Please design the bottom of a desk robot's body, 3,000 a year, for dry rooms. Datum: desk z = 0, body centre, x across, y back; mm.

- Foot pad underneath: 90 × 64 × 1, with a 6 mm hole below each of the shell's four screws.
- Body shell: meets the tray at z = 19.2, outline about 102 × 73, with a rebate 2 deep behind a 1 mm skin. Its screw bosses end at (±35.5, ±25), z = 54. At the middle of the front its rebate is filled over a width of 14 for the moulding gate, whose stub needs a pocket 0.7 deep in the tray.
- Steel weight, 66 × 59 × 3, notched round the tray's columns and bosses, underside at z = 3.2, with the battery on top. The battery's holder screws down at (±19.5, ±24.6), z = 11.5.
- USB-C board: underside z = 8, screws (±10, 29.2), plug centre z = 10.85, facing back.
- Speaker boxes: screwed on sideways at x = ±41, y = ±13, z = 14.
- Side grilles: 44 wide, from z = 7.2 up. Their 1.2 mm tabs start at x = ±43.2, one below and one at each side, z 22.5 to 26.5. They must stand upright before the shell goes on.

A snatched lift hangs 15 N on the shell's screws.

So many seats at different heights in one piece call for a moulding, and ABS is tough enough for 15 N on four screws. The floor is 2.2 mm thick and the walls are close to that.

The shell's bosses end high up, so four hollow columns rise to z = 54. Each has a 6 mm well from below for screw and driver, and 2 mm of plastic under the screw's head. Ribs 1.2 mm thick tie the columns to the wall. A lip 1.8 mm high enters the shell's rebate with 0.1 mm play.

Bosses carry the battery's holder and the USB-C board, and posts take the speaker boxes. Forks with 0.1 mm play each side grip the grilles' tabs. The side forks reach z = 26.5, above the rim, so the grilles stand by themselves.

The tool opens vertically. The sideways screw holes and the socket therefore need slides.

The part in build123d (millimetres):

```python
"""Base tray."""

import math
from functools import cache
from build123d import *

WALL, RIB, DRAFT = 2.2, 1.2, 0.6
GATE_PAD, GATE_POCKET = 14, 0.7     # the width over which a shell's rebate is filled for its gate; the depth of the mate's pocket for the vestige
LAP, LAP_SKIN, PLAY = 2, 1, 0.1     # lap joints between the shells: depth, outer skin, play
SMALL, LARGE = 2.2, 2.9             # thread-forming screws for boards and for structure
PILOT = {SMALL: 1.8, LARGE: 2.4}    # at the mouth
CLEAR = {SMALL: 2.4, LARGE: 3.2}
BOSS = {SMALL: 4.4, LARGE: 5.8}
PAD, FLOOR_Z, BAND_Z = (90, 64, 1), 3.2, 19.2
PAD_T = PAD[2]
BODY_SECTION = [(0, 1), (0.37, 0.993), (0.73, 0.968), (0.94, 0.93), (0.975, 0.6), (0.995, 0.3), (1, 0)]  # a quarter, as shares of a row
BODY_ROWS = [(45.5, 32.5, PAD_T), (48, 34.5, 1.5), (49, 35.5, 7), (51.5, 37.2, 20), (53.4, 37.6, 42), (52.5, 35.7, 62), (49.8, 31.5, 76.5),
             (40.5, 24, 82.2), (26, 17, 84), (12, 10, 84.5)]  # control rows: half width, half depth, height
LEADER_Y = -34.5
GRILLE_W, GRILLE_W_TOP, GRILLE_W_LOW, GRILLE_Z0, GRILLE_Z1 = 44.4, 43.6, 41.4, 7.2, 67
GRILLE_R_TOP, GRILLE_R_LOW, GRILLE_GAP = 14, 3.5, 0.2
TAB_X = 43.2
TAB_T = 1.2
FORK_X = 36.5
FORK_Y = 5
WING_Z = (22.5, 26.5)
WING_FORK_Y = 24.2
POST_X, POST_Y, POST_Z, POST_D, WELL_D = 35.5, 25, 54, 8.6, 6  # the screws that close the body
SOCKET_Z, SOCKET_Y, SOCKET_HOLES = 8, 27.2, (20, 2)  # USB-C board at the rear: underside, centre, hole pitch and offset
SOCKET_BOARD, SOCKET_LAND = (27, 12, 1.2), 33.3
PACK = (67, 37.2, 18.6)             # two 18650 cells side by side
CLAMP_X = 19.5
CLAMP_Y = 24.6
CLAMP_FOOT_Z = 11.5
BAFFLE_X = 42
LUG_Y, LUG_Z, GROMMET = 13, 14, (7, 4.6, 1)  # speaker lugs; grommet flange, waist, flange thickness
SINK = (Align.CENTER, Align.CENTER, Align.MAX)
STAND = (Align.CENTER, Align.CENTER, Align.MIN)
CUT = Mode.SUBTRACT
BOTH = (1, -1)


def spline(points, per, closed):
    """Points on the cubic B-spline with these control points, `per` to a span."""
    p = [Vector(q) for q in points]
    p = [p[-1], *p, *p[:2]] if closed else [2 * p[0] - p[1], *p, 2 * p[-1] - p[-2]]
    at = lambda i, t: (p[i] * (1 - t) ** 3 + p[i + 1] * (3 * t**3 - 6 * t * t + 4) + p[i + 2] * (3 * t + 3 * t * t - 3 * t**3 + 1) + p[i + 3] * t**3) / 6
    return [at(i, k / per) for i in range(len(p) - 3) for k in range(per)] + ([] if closed else [p[-2]])


def ring(half, y=None):
    """A closed outline, symmetric about x = 0, from the control points of its half."""
    half = [(p[0], y, p[1]) if y is not None else p for p in half]
    return spline([*half, *((-x, y, z) for x, y, z in half[-2:0:-1])], 3, True)


def inset(points, d, **level):
    """A flat ring drawn in by d, and moved to the level y= or z=."""
    (name, value), middle, out = *level.items(), sum(points, Vector()) / len(points), []
    axis = Vector(0, 1, 0) if name == "y" else Vector(0, 0, 1)
    for before, p, after in zip([points[-1], *points], points, [*points[1:], points[0]]):
        n = (after - before).cross(axis).normalized()
        q = p + n * math.copysign(1, n.dot(middle - p)) * d
        out.append(q + axis * (value - q.dot(axis)))
    return out


def wire(points):
    return Wire([Edge.make_spline(points, periodic=True, parameters=list(range(len(points) + 1)))])


def skin(*steps):
    """A solid through rings, closed flat at both ends. A step is one ring, reached straight, or a list of rings that is lofted smoothly."""
    runs = [[wire(r) for r in (step if isinstance(step[0], list) else [step])] for step in steps]
    faces = [Face(runs[0][0]), Face(runs[-1][-1])]
    for run in (run for run in runs if len(run) > 1):
        faces += Shell.make_loft(run).faces()
    for a, b in ((a[-1], b[0]) for a, b in zip(runs, runs[1:])):
        if min(Compound([a, b]).bounding_box().size) < 1e-4:
            faces.append(Face(max(a, b, key=lambda w: w.length), [min(a, b, key=lambda w: w.length)]))
        elif (a @ 0 - b @ 0).length > 1e-6:
            faces += Shell.make_loft([a, b], ruled=True).faces()
    return Solid(Shell(faces))


def slope(length, angle=DRAFT):
    return abs(length) * math.tan(math.radians(angle))


def corners(x, y):
    return [(a * x, b * y) for a in BOTH for b in BOTH]


def body_ring(a, b, z, section=None):
    half = [*BODY_SECTION, *((x, -y) for x, y in BODY_SECTION[-2::-1])]
    return [Vector(p.X * a, p.Y * b, z) for p in section or ring([(x, y, 0) for x, y in half])]


@cache
def body_rows(depth=0.0):
    """Half width, half depth and height along the body, `depth` under its skin."""
    rows, out = spline(BODY_ROWS, 3, False), []
    for before, p, after in zip([rows[0], *rows], rows, [*rows[1:], rows[-1]]):
        t = after - before
        lean = math.atan2((t.X + t.Y) / 2, t.Z)
        out.append(p + Vector(-math.cos(lean), -math.cos(lean), math.sin(lean)) * depth)
    return out


def body_level(z, depth=0.0):
    """The body's outline at height z, drawn in by depth."""
    rows = spline(BODY_ROWS, 30, False)
    a, b = next((a, b) for a, b in zip(rows, rows[1:]) if a.Z <= z <= b.Z)
    return inset(body_ring(*(a + (b - a) * ((z - a.Z) / (b.Z - a.Z)))), depth, z=z)


@cache
def body_skin():
    return skin([body_ring(*row) for row in body_rows()])


def tray_room(extra=0.0):
    """The inside of the base tray, from its floor to the top of the band."""
    levels = [(4.2, 3.1), (5.5, 2.5), (7.5, 2.2), (10, WALL), (13, WALL + 0.05), (16.5, WALL + 0.15), (BAND_Z, WALL + 0.2)]
    return [inset(body_level(4.2), 4.4 - extra, z=FLOOR_Z - extra), *(body_level(z, d - extra) for z, d in levels)]


def grille_outline(grow=0.0):
    """In the plane YZ."""
    with BuildSketch(Plane.YZ) as s:
        with BuildLine():
            low, top = GRILLE_Z0 - grow, GRILLE_Z1 + grow
            for side in BOTH:
                flank = Line((side * (GRILLE_W_TOP / 2 + grow), top), (side * (GRILLE_W / 2 + grow), BAND_Z + 3))
                TangentArc(flank @ 1, (side * (GRILLE_W_LOW / 2 + grow), low), tangent=flank % 1)
            for w, z in ((GRILLE_W_TOP, top), (GRILLE_W_LOW, low)):
                Line((-w / 2 - grow, z), (w / 2 + grow, z))
        make_face()
        fillet(s.vertices().group_by(Axis.Y)[-1], GRILLE_R_TOP + grow)
        fillet(s.vertices().group_by(Axis.Y)[0], GRILLE_R_LOW + grow)
    return s.sketch


def across(y, way=1):
    """A plane at y with coordinates (x, z), whose features grow toward way * y."""
    return Plane((0, y, 0), x_dir=(1, 0, 0), z_dir=(0, -1, 0)), -way


def level(z, way=1):
    return Plane.XY.offset(z), way


def aside(x, way=1):
    """A plane at x with coordinates (y, z)."""
    return Plane.YZ.offset(x), way


def studs(on, spots, d, length, mode=Mode.ADD, draft=DRAFT):
    """Drafted round bosses or pockets; d at the far end."""
    plane, way = on
    root = d + 2 * slope(length, draft)
    with Locations(plane):
        with Locations(*spots):
            Cone(*((root / 2, d / 2) if way > 0 else (d / 2, root / 2)), length, align=STAND if way > 0 else SINK, mode=mode)


def holes(on, spots, d, depth, mode=CUT):
    plane, way = on
    with Locations(plane):
        with Locations(*spots):
            Cylinder(d / 2, depth, align=STAND if way > 0 else SINK, mode=mode)


def pilots(on, spots, screw, depth, mode=CUT):
    """Drafted holes for thread-forming screws."""
    studs(on, spots, PILOT[screw] - 2 * slope(depth), depth, mode)


def ribs(on, boxes, height, mode=Mode.ADD, draft=DRAFT):
    """Drafted blocks; each is (u0, u1, v0, v1) at the far end."""
    plane, way = on
    blocks, s = [], slope(height, draft)
    for u0, u1, v0, v1 in boxes:
        (u0, u1), (v0, v1) = sorted((u0, u1)), sorted((v0, v1))
        frame = lambda g, w: Wire.make_polygon([plane.from_local_coords((u, v, w)) for u, v in ((u0 - g, v0 - g), (u1 + g, v0 - g), (u1 + g, v1 + g), (u0 - g, v1 + g))])
        blocks.append(Solid.make_loft([frame(s, 0), frame(0, way * height)], ruled=True))
    for block in blocks:
        add(block, mode=mode)


def slab(x0, x1, y0, y1, z0, z1):
    return Solid.make_box(abs(x1 - x0), abs(y1 - y0), abs(z1 - z0), Plane((min(x0, x1), min(y0, y1), min(z0, z1))))


POSTS = corners(POST_X, POST_Y)
CLAMP_SCREWS = corners(CLAMP_X, CLAMP_Y)
SOCKET_SCREWS = [(s * SOCKET_HOLES[0] / 2, SOCKET_Y + SOCKET_HOLES[1]) for s in BOTH]
USB_Z = SOCKET_Z + SOCKET_BOARD[2] + 1.65
LUG_POST_X = BAFFLE_X - GROMMET[2]
BODY_GATE_Y = LEADER_Y - 1.1  # the outer edge of the shell's gate, behind the seam's skin


def grille_opening(side):
    return Solid.extrude(Pos(side * BAFFLE_X, 0, 0) * grille_outline(GRILLE_GAP).face(), (side * 20, 0, 0))


def fork_slot(side, y, floor, mouth, lead):
    """The slot in a fork that takes one of the grille's tabs, with its lead-in"""
    way, half = math.copysign(1, mouth - floor), TAB_T / 2 + PLAY
    flank = [(half - 0.02, floor), (half + slope(mouth - floor) - 0.02, mouth - way * lead), (half + lead, mouth), (half + lead, mouth + way * 0.5)]
    outline = [(side * (TAB_X + TAB_T / 2) + s * x, y - 1.5, z) for s in BOTH for x, z in flank[::s]]
    return Solid.extrude(Face(Wire.make_polygon(outline)), (0, 3, 0))


def lug_pilots(side, mode=CUT):
    pilots(aside(side * (BAFFLE_X + 0.5), -side), [(b * LUG_Y, LUG_Z) for b in BOTH], SMALL, 9.2, mode)


def tray_gate_pocket(mode=CUT):  # takes the vestige of the shell's gate, behind the seam's skin
    ribs(level(BAND_Z + 1, -1), [(1.5 - GATE_PAD / 2, GATE_PAD / 2 - 1.5, BODY_GATE_Y - PLAY, -30)], GATE_POCKET + 1, mode)


def socket_opening():
    """USB-C: 9.4 x 3.7 for the receptacle's shell, 13 x 7 clear for the plug"""
    with BuildPart() as opening:
        with BuildSketch(across(SOCKET_LAND - 0.5)[0]):
            with Locations((0, USB_Z)):
                SlotOverall(9.4, 3.7)
        extrude(amount=-5)
        with BuildSketch(across(SOCKET_LAND + 1.2)[0]):
            with Locations((0, USB_Z)):
                RectangleRounded(13, 7, 2.5)
        extrude(amount=-25, taper=-1)
    return opening.part


tip = BAND_Z + LAP - 2 * PLAY
rim = lambda d, z: inset(body_level(BAND_Z), d, z=z)
with BuildPart() as room:
    add(skin(tray_room(), rim(WALL + 0.14, tip + 1)))
    # bosses for the battery clamp and the socket board, posts for the speaker boxes
    studs(level(FLOOR_Z - 1), CLAMP_SCREWS, BOSS[LARGE], CLAMP_FOOT_Z - FLOOR_Z + 1, CUT)
    studs(level(FLOOR_Z - 1), SOCKET_SCREWS, BOSS[SMALL], SOCKET_Z - FLOOR_Z + 1, CUT)
    ribs(level(FLOOR_Z - 1), [(a * (PACK[0] / 2 + 0.3), a * (LUG_POST_X - 0.03), b * LUG_Y - BOSS[SMALL] / 2, b * LUG_Y + BOSS[SMALL] / 2) for a, b in corners(1, 1)], LUG_Z + 4 - FLOOR_Z, CUT)
    ribs(level(FLOOR_Z - 1), [(-8, 8, SOCKET_LAND, 40)], USB_Z + 5.5 - FLOOR_Z, CUT)  # the land round the socket
    # ribs that tie the screw wells to the wall, and forks for the grilles' lower tabs
    ribs(level(FLOOR_Z - 1), [(x - RIB / 2, x + RIB / 2, math.copysign(POST_Y + 3.5, y), math.copysign(40, y)) for x, y in POSTS], BAND_Z - FLOOR_Z - 1, CUT)
    for a, b in corners(1, 1):
        ribs(level(FLOOR_Z - 1), [(a * FORK_X, a * (TAB_X - PLAY), b * FORK_Y - 1, b * FORK_Y + 1),
                                 (a * (TAB_X + TAB_T + PLAY), a * 50, b * FORK_Y - 1, b * FORK_Y + 1)], GRILLE_Z0 - FLOOR_Z + 0.5, CUT)
        ribs(level(FLOOR_Z - 1), [(a * (POST_X + 3.2), a * 55, b * WING_FORK_Y - 0.8, b * WING_FORK_Y + 0.8)], BAND_Z - FLOOR_Z, CUT)  # under the forks for their wings
with BuildPart() as tray:
    add(body_skin())
    split(bisect_by=Plane.XY.offset(BAND_Z), keep=Keep.BOTTOM)
    add(skin(rim(LAP_SKIN + PLAY, BAND_Z), rim(LAP_SKIN + PLAY + 0.03, tip)))
    add(room.part, mode=CUT)
    for side in BOTH:
        add(grille_opening(side), mode=CUT)
    add(slab(-GATE_PAD / 2 - 0.6, GATE_PAD / 2 + 0.6, -40, -30, BAND_Z, tip + 1), mode=CUT)  # the lip gives way to the shell's gate
    tray_gate_pocket()
    for a, b in corners(1, 1):  # forks for the grilles' wings
        ribs(level(BAND_Z - 1.5), [(a * (POST_X + 3.2), a * (TAB_X + TAB_T + 2), b * WING_FORK_Y - 0.65, b * WING_FORK_Y + 0.65)], WING_Z[1] - BAND_Z + 1.5)
        add(fork_slot(a, b * WING_FORK_Y, WING_Z[0] - 0.3, WING_Z[1], 0.5), mode=CUT)
    # screw wells
    studs(level(FLOOR_Z - 0.5), POSTS, POST_D, POST_Z - FLOOR_Z + 0.5)
    studs(level(PAD_T), POSTS, WELL_D, POST_Z - 2 - PAD_T, CUT)
    holes(level(POST_Z, -1), POSTS, CLEAR[LARGE], 3)
    pilots(level(CLAMP_FOOT_Z, -1), CLAMP_SCREWS, LARGE, 8.6)
    pilots(level(SOCKET_Z, -1), SOCKET_SCREWS, SMALL, 5.9)
    for side in BOTH:
        lug_pilots(side)
    add(socket_opening(), mode=CUT)

result = tray.part
```
